Power leaves a clock's mainspring barrel through this arbor, which turns once in about 460 hours and carries the next wheel of the train.

All positions are forward of the rear frame's front face.
- Rear bearing: a 2 mm hole through the frame, which is 3 mm thick.
- The barrel's teeth lie from 28 to 30 mm: 109 teeth, module 0.5, 20°, no profile shift. The axes are 31.5 mm apart.
- The wheel carried has a 3 mm bore and is 1.5 mm thick, with its rear face at 39.3 mm.
- Front bearing: a 2 mm hole in a brass plate from 43 to 45.5 mm.
- Barrel torque reaches 390 N mm.
- It must run for years unattended, and some end play is needed.
- 400 a year.

The axis distance calls for 17 leaves: 0.5 × (109 + 17)/2 = 31.5. A 20° hob cuts that number with practically no undercut. The leaves carry 390/27.25 = 14 N and must outlast the brass wheel, so leaves and arbor are one piece of O1 tool steel, turned, hobbed and hardened.

The leaves run from 27 to 31 mm, 1 mm beyond the barrel's teeth on each side, so end play doesn't matter to the mesh.

The body is 5 mm in diameter, below the leaves' root of 7.25 mm, so the hob runs out freely. Bending there is about 150 N mm, or 12 MPa, and the thinner wheel seat and pivots stay below 30 MPa. The body ends at 39.3 mm in a shoulder that locates the wheel, which presses onto a 3.02 mm seat.

Both pivots are 1.96 mm, which gives 0.04 mm of clearance. The front one carries about 10 N, or 2 N/mm², so plain holes will do. The shoulders leave 0.4 mm of end play in all.

The part in FreeCAD (millimetres):

```python
"""Second pinion."""

from math import acos, cos, degrees, pi, radians, sin, tan
import FreeCAD as App
import Part
from FreeCAD import Vector

PRESS, PLAY, SHAKE = 0.02, 0.04, 0.1  # interference, running clearance, end play
FRAME_T = 3
REAR_FRAME_Y = 12
REAR_FRAME_FACE = REAR_FRAME_Y - FRAME_T
BARREL_MESH = (0.5, 109, 17, 0, 0)
BACKLASH = 0.025
BACK_Y, BACK_T = -34, 2.5
BACK_FACE = BACK_Y - BACK_T
SECOND_Y = -30.3


def polar(r, angle, z=0):
    return Vector(r * cos(radians(angle)), r * sin(radians(angle)), z)


def turn(*steps, start=0):
    """Stacks (diameter, end) steps along z."""
    cylinders = []
    for d, end in steps:
        cylinders.append(Part.makeCylinder(d / 2, end - start, Vector(0, 0, start)))
        start = end
    return cylinders[0].multiFuse(cylinders[1:])


def pinion_of(mesh):
    return mesh[0], mesh[2], mesh[4]


def gear(module, teeth, shift, z):
    """Outline of 20 degree teeth, one of them on +x."""
    pitch, alpha = module * teeth / 2, radians(20)
    base, tip, root = pitch * cos(alpha), pitch + module * (1 + shift), pitch - module * (1.25 - shift)
    half = (module * (pi / 2 + 2 * shift * tan(alpha)) - BACKLASH) / (2 * pitch) + tan(alpha) - alpha
    flank = [(r, degrees(half - tan(acos(base / r)) + acos(base / r))) for r in (base, (base + tip) / 2, tip)]
    edges = []
    for k in range(teeth):
        rise, fall = [[polar(r, 360 * k / teeth + side * a, z) for r, a in flank] for side in (-1, 1)]
        rise_foot, fall_foot = [polar(root, 360 * k / teeth + side * flank[0][1], z) for side in (-1, 1)]
        next_foot = polar(root, 360 * ((k + 1) % teeth) / teeth - flank[0][1], z)
        edges += [
            Part.LineSegment(rise_foot, rise[0]).toShape(),
            Part.Arc(rise[0], rise[1], rise[2]).toShape(),
            Part.LineSegment(rise[2], fall[2]).toShape(),
            Part.Arc(fall[2], fall[1], fall[0]).toShape(),
            Part.LineSegment(fall[0], fall_foot).toShape(),
            Part.LineSegment(fall_foot, next_foot).toShape(),
        ]
    return Part.Wire(edges)


def arbor_steps(*steps):
    """The rear end's y, then (diameter, y where it ends) from the rear. z runs forward and y = -z; z = 0 lies 9 mm forward of the rear frame's front face."""
    return turn(*[(d, -y) for d, y in steps[1:]], start=-steps[0])


# pinion's mesh, its rear and front, then the steps
mesh, rear, front = BARREL_MESH, -18, -22
steps = (REAR_FRAME_Y - 0.5, (2 - PLAY, REAR_FRAME_FACE - SHAKE), (5, SECOND_Y),
         (3 + PRESS, BACK_Y + 3 * SHAKE), (2 - PLAY, BACK_FACE + 0.3))

teeth = Part.Face(gear(*pinion_of(mesh), -rear)).extrude(Vector(0, 0, rear - front))
result = arbor_steps(*steps).fuse(teeth).removeSplitter()
Part.show(result)
```
